Wet fingers must tighten and release a pipe clamp with this nut, at 1.5 N m normally and 3 N m at most, which puts 2,500 N on an M6 bolt. It bears on a steel lug, in a round recess 12.5 mm across and 0.7 mm deep that a 7 mm slot cuts through. With that seat as datum, the bolt's tip reaches 12.7 mm up when tight. The clamp's ring rises beside the nut, to 6.5 mm at 13 mm from its axis and to 14 mm at 20 mm, and a kettle wall stands 22 mm away on another side. We need 5,000 a year, and they are handled every brewing day.

Fingers set the span: at 26 mm across the wings, 1.5 N m takes 58 N on each tip, and the hard limit of 3 N m takes 115 N.

The wings spread from a barrel 9.5 mm high, so they turn above the ring. The barrel is 10.5 mm across. It drops into the recess with 1 mm all round and bears on both sides of the slot, on about 19 mm2, which gives some 130 MPa at full load.

Investment casting in 304 gives the curved wings directly; the thread is drilled and tapped afterwards, and the whole is polished. The wings thin from 11 mm at the middle to 3.5 mm at the tips. An oval window, 16 × 12 mm, takes out the thick centre. It leaves 13.5 mm of M6 thread, just more than the bolt fills. The window also invites a lever, which the clamp is not made for.

The part in FreeCAD (millimetres):

```python
"""Wing nut."""

import math

import FreeCAD as App
import Part
from FreeCAD import Vector

CLAMP_EDGE = 0.5
BOLT_M = 6
BARREL_D, BARREL_H, WING_BLEND = 10.5, 9.5, 8
WING_SPAN, WING_T, WING_TIP_T = 26, 11, 3.5
WING_FOOT, WING_TOP, WING_CROWN = 20.5, 27.5, 28.5
WINDOW_W, WINDOW_H, WINDOW_Z = 16, 12, 19.5
tapped = True

tip = WING_SPAN / 2
crown_rise = WING_CROWN - WING_TOP
crown_r = (tip**2 + crown_rise**2) / (2 * crown_rise)

# Blend arc between the barrel and the flared underside of the wings
flare = math.atan2(tip - BARREL_D / 2, WING_FOOT - BARREL_H)
blend_y = BARREL_D / 2 + WING_BLEND
blend_z = BARREL_H - WING_BLEND * math.tan(flare / 2)
blend_start, blend_mid, blend_end = [
    Vector(0, blend_y - WING_BLEND * math.cos(a), blend_z + WING_BLEND * math.sin(a))
    for a in (0, flare / 2, flare)
]

# The section runs past the crown, which the sphere then trims
section = Part.Wire([
    Part.LineSegment(Vector(0, 0, 0), Vector(0, BARREL_D / 2, 0)).toShape(),
    Part.LineSegment(Vector(0, BARREL_D / 2, 0), blend_start).toShape(),
    Part.Arc(blend_start, blend_mid, blend_end).toShape(),
    Part.LineSegment(blend_end, Vector(0, tip, WING_FOOT)).toShape(),
    Part.LineSegment(Vector(0, tip, WING_FOOT), Vector(0, tip, WING_CROWN + 2)).toShape(),
    Part.LineSegment(Vector(0, tip, WING_CROWN + 2), Vector(0, 0, WING_CROWN + 2)).toShape(),
    Part.LineSegment(Vector(0, 0, WING_CROWN + 2), Vector(0, 0, 0)).toShape(),
])
nut = Part.Face(section).revolve(Vector(0, 0, 0), Vector(0, 0, 1), 360)

back_left = Vector(-tip, WING_TIP_T / 2, 0)
back_right = Vector(tip, WING_TIP_T / 2, 0)
front_right = Vector(tip, -WING_TIP_T / 2, 0)
front_left = Vector(-tip, -WING_TIP_T / 2, 0)
right = Vector(tip + 1, 0, 0)
left = Vector(-tip - 1, 0, 0)
outline = Part.Wire([
    Part.Arc(back_left, Vector(0, WING_T / 2, 0), back_right).toShape(),
    Part.LineSegment(back_right, right).toShape(),
    Part.LineSegment(right, front_right).toShape(),
    Part.Arc(front_right, Vector(0, -WING_T / 2, 0), front_left).toShape(),
    Part.LineSegment(front_left, left).toShape(),
    Part.LineSegment(left, back_left).toShape(),
])
nut = nut.common(Part.Face(outline).extrude(Vector(0, 0, WING_CROWN + 1)))

crown = Part.makeSphere(crown_r, Vector(0, 0, WING_CROWN - crown_r), Vector(0, 1, 0))
nut = nut.common(crown)

clamp_edges = [
    edge
    for edge in nut.Edges
    if edge.BoundBox.ZMax > WING_TOP - 0.1 and abs(edge.CenterOfMass.y) > 1
]
nut = nut.makeFillet(CLAMP_EDGE, clamp_edges)

ellipse = Part.Ellipse(
    Vector(WINDOW_W / 2, -WING_T, WINDOW_Z),
    Vector(0, -WING_T, WINDOW_Z + WINDOW_H / 2),
    Vector(0, -WING_T, WINDOW_Z),
)
window = Part.Face(Part.Wire(ellipse.toShape())).extrude(Vector(0, 2 * WING_T, 0))
nut = nut.cut(window)

if tapped:
    nut = nut.cut(Part.makeCylinder(BOLT_M / 2, WINDOW_Z))

result = nut
Part.show(result)
```
